Sand in this bowl is written on by a moving tip, then shaken flat. The bowl hangs free on four springs. One needed; x, y from its centre, heights from its underside.

- Fill: 4 mm of fine dry sand, which must not leak or shake out.
- Written field: x -14 to 10, y -30 to 27, plus room for sand to pile up.
- The tip writes at height 3 mm and can be set 0.7 mm lower. Arms sweep over at 14.3 mm, and at 14.0 mm when the tip is set lowest.
- Springs hook in at (±42.5, ±13.5) with loops of 0.6 mm wire, and pull outward along y with 6.7 N each. They come from height 1.3 mm and must drop about 0.5 mm to the bowl, to carry it.
- Vibration boards, 20 x 20 mm, lie flat under the bowl at x ±39.5, each on two M2 screws at y ±10. Their nuts are below.
- Light, so that it shakes well.

An oval leaves no corners for sand to collect in. I make it 102 x 72 mm outside, which puts at least 19 mm of sand beyond the field on every side along the axes.

It is printed in PLA, floor down and solid, because grains find their way through a sparse wall. The floor is 1.5 mm thick and stays 0.8 mm under the tip even at its lowest setting. The rim is at 13 mm: 1.3 mm under the arms, 1.0 mm at the lowest setting, and 7.5 mm above the sand. Walls are 2 mm, with the rim rounded.

A flange of 89 x 30 mm, 2.5 mm thick, runs out past both long sides. It gives the boards a flat seat, and countersinks take the M2 heads outside the bowl's wall.

At the spring hooks the flange is thinned to 1.5 mm. The loop then sits at 0.75 mm, which gives the drop of 0.55 mm. Outside each 1.4 mm hole 1.4 mm of material remains: 6.7 N over two shear faces of 1.4 x 1.5 mm is 1.6 MPa.

The part in CadQuery (millimetres):

```python
"""Bowl."""

import cadquery as cq

M2_HOLE = 2.2
M2_SINK = 4
BOWL_AXES = (72, 102)
BOWL_HEIGHT = 13
BOWL_WALL = 2
BOWL_FLOOR = 1.5
FLANGE_REACH, FLANGE_WIDTH, FLANGE_THICK = 44.5, 30, 2.5
FLANGE_EYE, EYE_HOLE, EYE_SIZE = (42.5, 13.5), 1.4, (4.4, 4.2)
EYE_THICK = 1.5  # the springs fall 0.55 to these eyes, and so carry the 0.5 N of bowl and sand
SHAKER_X = 39.5
SHAKER_HOLES = 20
UP = (True, True, False)
CORNERS = [(-1, -1), (1, -1), (1, 1), (-1, 1)]

eyes = [(sx * FLANGE_EYE[0], sy * FLANGE_EYE[1]) for sx, sy in CORNERS]
lugs = (
    cq.Workplane("XY")
    .pushPoints(eyes)
    .box(*EYE_SIZE, FLANGE_THICK, centered=UP)
    .edges("|Z")
    .fillet(0.8)
)
recesses = (
    cq.Workplane("XY", origin=(0, 0, EYE_THICK))
    .pushPoints(eyes)
    .box(*EYE_SIZE, FLANGE_THICK, centered=UP)
)
flange = (
    cq.Workplane("XY")
    .box(2 * FLANGE_REACH, FLANGE_WIDTH, FLANGE_THICK, centered=UP)
    .edges("|Z")
    .fillet(1)
    .union(lugs)
    .faces(">Z")
    .workplane(origin=(0, 0, 0))
    .pushPoints(eyes)
    .hole(EYE_HOLE)
    .faces(">Z")
    .workplane(origin=(0, 0, 0))
    .rarray(2 * SHAKER_X, SHAKER_HOLES, 2, 2)
    .cskHole(M2_HOLE, M2_SINK, 90)
    .cut(recesses)
)

hollow = (
    cq.Workplane("XY", origin=(0, 0, BOWL_FLOOR))
    .ellipse(BOWL_AXES[0] / 2 - BOWL_WALL, BOWL_AXES[1] / 2 - BOWL_WALL)
    .extrude(BOWL_HEIGHT)
)
bowl = (
    cq.Workplane("XY")
    .ellipse(BOWL_AXES[0] / 2, BOWL_AXES[1] / 2)
    .extrude(BOWL_HEIGHT)
    .union(flange)
    .cut(hollow)
    .edges(">Z")
    .fillet(0.6)
)

result = bowl
```
